- Turns a wheel axle in a toy robot's foot. Each foot has two, front and rear, and one design serves both.
- Datum: the axle's centre line, and the bearing pad's face in the gear case.
- Axle: steel, 2.5 mm, knurled under the gear; the two turn as one.
- Neighbours: an idler of 22 teeth, 14.5 mm away, for both. The rear gear also meets a driving pinion of 10 teeth, shifted out by 0.4 module, 11.7 mm away.
- All have module 0.5 and 20° pressure angle. The ratio asks 36 teeth.
- The next layer of gears passes 3.95 mm above the pad.
- Torque: 20 mN m running, 100 mN m with the motor stalled. A child also pushes the toy and drives the train backward.
- Greased and enclosed.
- 400,000 a year.

This is the slowest and most heavily loaded mesh, so the gear uses the height available: 3.6 mm wide, with a little room above and below. At stall the teeth carry 100 / 9 = 11 N. With a form factor of 0.3, that is 11 / (3.6 × 0.5 × 0.3) = 20 MPa, which PA6 bears, and its toughness suits the jolts of being pushed.

The bore is 2.48 mm, a light press on the 2.5 mm axle, where the knurl cuts in and carries the torque. A small chamfer at one end leads the axle in.

The teeth stand 1.15 module above the pitch circle, for a tip diameter of 19.2 mm. The extra length keeps them engaged despite scatter in the centre distance.

The gear is a disc, alike for front and rear. All teeth lie in one mould half, with the gate near the hub, away from them. The gate's stub may stand 0.6 mm proud, and only 3.95 - 0.1 - 3.6 = 0.25 mm is free above the gear and 0.3 mm below it, so on a plain face it would rub on the next gear or on the case. The gate therefore lies in a dimple of the upper face, 2 mm across and 0.7 mm deep, 4 mm from the centre, and its stub ends at least 0.1 mm under the face.

The part in CadQuery (millimetres):

```python
"""Axle gear. The origin lies on the axle's centre line, in the gear's lower face, 0.1 mm above the bearing pad."""

import math
import cadquery as cq

DRAFT = 0.7
PRESS = 0.02
MODULE, BACKLASH = 0.5, 0.06
WHEEL_TIP, ROOT = 1.15, 1.35  # in modules: long teeth keep a contact ratio of 1.15 with the centres 0.15 apart
STAGES = ((9, 34), (10, 36), (10, 36))
JOURNAL_D = 2.5
WIDTHS = (3.6, 2.2, 2)
DIMPLE_AT, DIMPLE_D, DIMPLE_DEEP = (4, 0), 2, 0.7  # in the upper face, for the gate: its stub may stand 0.6 proud


def sin(degrees):
    return math.sin(math.radians(degrees))


def cos(degrees):
    return math.cos(math.radians(degrees))


def pitch_r(teeth):
    return MODULE * teeth / 2


def toothed(teeth, height):
    """A wheel with involute teeth of 20 degrees, one centred on +x."""
    pitch = pitch_r(teeth)
    base, root, tip = pitch * cos(20), pitch - MODULE * ROOT, pitch + MODULE * WHEEL_TIP
    middle = (base + tip) / 2

    def involute(r):
        a = math.acos(min(base / r, 1))
        return math.tan(a) - a

    def half(r):
        return math.degrees((MODULE * math.pi / 2 - BACKLASH) / (2 * pitch) + involute(pitch) - involute(r))

    def point(r, side, k):
        a = 360 * k / teeth + side * half(r)
        return r * cos(a), r * sin(a)

    profile = cq.Workplane("XY").moveTo(*point(base, -1, 0))
    for k in range(teeth):
        profile = (
            profile.threePointArc(point(middle, -1, k), point(tip, -1, k))
            .lineTo(*point(tip, 1, k))
            .threePointArc(point(middle, 1, k), point(base, 1, k))
            .lineTo(*point(root, 1, k))
            .lineTo(*point(root, -1, k + 1))
            .lineTo(*point(base, -1, k + 1))
        )
    return profile.close().extrude(height)


def make_axle_gear():
    top = WIDTHS[0]
    return (
        toothed(STAGES[2][1], top)
        .faces(">Z")
        .workplane(origin=(0, 0, top))
        .hole(JOURNAL_D - PRESS)
        # the lead-in at the foot of the bore
        .faces("<Z")
        .edges(cq.selectors.NearestToPointSelector((0, 0, 0)))
        .chamfer(0.1)
        .faces(">Z")
        .workplane(origin=(*DIMPLE_AT, top))
        .circle(DIMPLE_D / 2)
        .cutBlind(-DIMPLE_DEEP, taper=DRAFT)
    )


result = make_axle_gear()
```
